This housing swings ±120° between a robot wrist's two cheeks and carries the tool flange. Datum: where bend axis and tool axis cross, in mm.

- Right, face at 41.5: driving hub, 40 pilot, six M8 and two 8 mm dowels on a 60 circle.
- Left, shoulder at 41.5: bearing sleeve, 73.06 spigot 11.5 long, with a groove round it at 36. It must come out again.
- Along the tool axis: needle bearing, outside 68, at 53 to 75; lock nut, 70 wide, at 91 to 102; crossed roller bearing, outside 80, at 102 to 115, clamped by a ring with eight M5 on a 110 circle.
- Inside: two meshing bevel gears, 67.4 across, in oil.
- Room: 87 between the cheeks up to 88 out, 96 across round the bend axis, 128 across beyond 97.
- Bend torque 600 N m peak; 60 kg payload. 600 a year.

Two gears meet at a right angle inside, so the cavity is an elbow. That suits a sand casting in ductile iron with one elbow-shaped core. A drum 92 mm across lies on the bend axis, and a neck 81 mm across leads to a head of 122 mm. All three stay inside the swept room.

Where the neck surrounds the needle bearing its wall is 6.5 mm. Further back, it falls to 5 mm, and there 600 N m gives only about 28 MPa. On the right, the 4 mm recess for the hub's pilot lies over the gear room. With a core that reaches its full 71 mm at 20 mm from the datum, only 2 mm of iron would part the two, and a core that shifts could let the oil through. So the core reaches that width at 26 mm, which leaves 5 mm; the gear is at its widest only from 28 mm.

The same torque puts 10 kN on each dowel if the screws do nothing. Reamed 11 mm deep in iron, the holes see about 120 MPa. On the left, three M6 threads through the drum take cone-point screws that bite into the sleeve's groove, at any angle of the sleeve.

The crossed roller seat is 13.46 mm deep. With a picked 0.5 mm shim behind it, the 13 mm outer ring stands 0.04 mm proud, so the ring clamps the bearing before it touches the housing.

The model, in CadQuery:

```python
"""Tilt housing."""

import math
import cadquery as cq

DRAFT = math.tan(math.radians(1.5))
LEAD_IN, EDGE_BREAK = 0.6, 0.4
PRESS = 0.04
SHIM = 0.5  # behind the flange bearing, picked to set how far its outer ring stands proud
PITCH = {5: 0.8, 6: 1, 8: 1.25}
CENTRE = [(0, 0)]


def polar(radius, angle):
    return radius * math.cos(math.radians(angle)), radius * math.sin(math.radians(angle))


def circle_of(count, diameter, first=0):
    return [polar(diameter / 2, first + 360 * k / count) for k in range(count)]


def bore_for(d):
    """A housing round a bearing: N7 to P7."""
    return d - (0.02 if d < 60 else 0.03 if d < 100 else 0.04)


DRUM = 46
DRUM_HALF = 41.5
TILT_BOLTS, TILT_PINS = ([polar(30, 68 + 32 * k) for k in places] for places in ((0, 2, 3, 4, 5, 7), (1, 6)))
TILT_PIN = (8, 50)  # two hardened dowels carry the bend's torque from the crown wheel through the hub into the tilt housing
SLEEVE_GROOVE_AT = 36
CONE_SCREW = (6, 10, 1.5)  # thread, length, flat of its point
TILT_NECK, TILT_HEAD, TILT_FACE = 40.5, 61, 115
TILT_OUTER = [(0, 0), (TILT_NECK, 0), (TILT_NECK, 88), (TILT_HEAD, 99), (TILT_HEAD, TILT_FACE), (0, TILT_FACE)]  # radius, x
RING_SPOTS = circle_of(8, 110, 22.5)
FLANGE_NIP = 0.04  # a picked shim stands the flange bearing's split outer ring proud of the housing, so that the bearing ring clamps it
FLANGE_SEAT = 13 + SHIM - FLANGE_NIP


def spun(points, plane):
    """The solid of revolution under a line of (radius, level), about the plane's own x axis."""
    return cq.Workplane(plane).polyline([(level, r) for r, level in points]).close().revolve(360, (0, 0), (1, 0))


def cutter(*points):
    """A tool about Z that cuts downwards from a mouth at level 0."""
    return spun(points, cq.Plane((0, 0, 0), xDir=(0, 0, 1), normal=(-0.8, 0.6, 0))).val()


def seat(d, depth):
    r = d / 2
    return cutter((0, 0.5), (r + LEAD_IN, 0.5), (r + LEAD_IN, 0), (r, -LEAD_IN), (r, -depth), (0, -depth))


def drill(d, depth):
    return cutter((0, 0.5), (d / 2, 0.5), (d / 2, -depth), (0, -depth))


def tap(d, depth):
    core, deep = round(d - PITCH[d], 1), depth + 2.5 * PITCH[d]
    return cutter((0, 0.5), (d / 2, 0.5), (d / 2, -depth), (core / 2, -depth), (core / 2, -deep), (0, -deep - 0.18 * core))


def ream(d, depth):
    core, deep = d - 0.15, depth + 0.6
    return cutter((0, 0.5), (d / 2, 0.5), (d / 2, -deep), (core / 2, -deep), (0, -deep - 0.18 * core))


def tilt_housing_casting():
    end = DRUM - DRAFT * DRUM_HALF
    drum = spun([(0, -DRUM_HALF), (end, -DRUM_HALF), (DRUM, 0), (end, DRUM_HALF), (0, DRUM_HALF)], "YZ")
    neck = spun(TILT_OUTER, "XZ").faces(">X").edges().chamfer(EDGE_BREAK)
    neck_core = spun([(0, 12), (26, 12), (35.5, 26), (35.5, 42), (34.5, 51), (30, 55), (30, 125), (0, 125)], "XZ")  # widens late, to leave 5 under the hub's pilot
    drum_core = spun([(0, -26), (20, -26), (22, 8), (35.2, 18), (35.2, 30), (34, 32), (34, 50), (0, 50)], "YZ")
    return drum.union(neck).cut(neck_core).cut(drum_core)


def sleeve_screw_face(swing):
    x, z = polar(1, swing)
    return cq.Workplane(cq.Plane((DRUM * x, SLEEVE_GROOVE_AT, DRUM * z), xDir=(0, 1, 0), normal=(x, 0, z)))


hub_side = cq.Workplane("XZ", origin=(0, -DRUM_HALF, 0))
sleeve_side = cq.Workplane("ZX", origin=(0, DRUM_HALF, 0))
head = cq.Workplane("YZ", origin=(TILT_FACE, 0, 0))

features = [
    (hub_side, CENTRE, seat(40, 4)),  # hub pilot
    (hub_side, TILT_BOLTS, tap(8, 17)),  # crown wheel screws
    (hub_side, TILT_PINS, ream(TILT_PIN[0], 11)),  # drive pins
    (sleeve_side, CENTRE, seat(73, 12)),  # sleeve
    (head, CENTRE, seat(bore_for(80), FLANGE_SEAT)),  # flange bearing
    (head.workplane(offset=-13), CENTRE, drill(73, 12)),  # room for the lock nut
    (head.workplane(offset=-25), CENTRE, seat(68 - PRESS, 40)),  # inner bearing
    (head, RING_SPOTS, tap(5, 11)),  # bearing ring
    *[(sleeve_screw_face(38 + 120 * k), CENTRE, tap(CONE_SCREW[0], 12)) for k in range(3)],  # sleeve screws
    (cq.Workplane("XZ", origin=(TILT_FACE - 9, -TILT_HEAD, 0)), CENTRE, drill(4, 2)),  # zero mark
]

housing = tilt_housing_casting()
for face, spots, tool in features:
    tools = face.pushPoints(spots).eachpoint(lambda loc: tool.moved(loc), useLocalCoordinates=True)
    housing = housing.cut(tools, clean=False)

result = housing
```
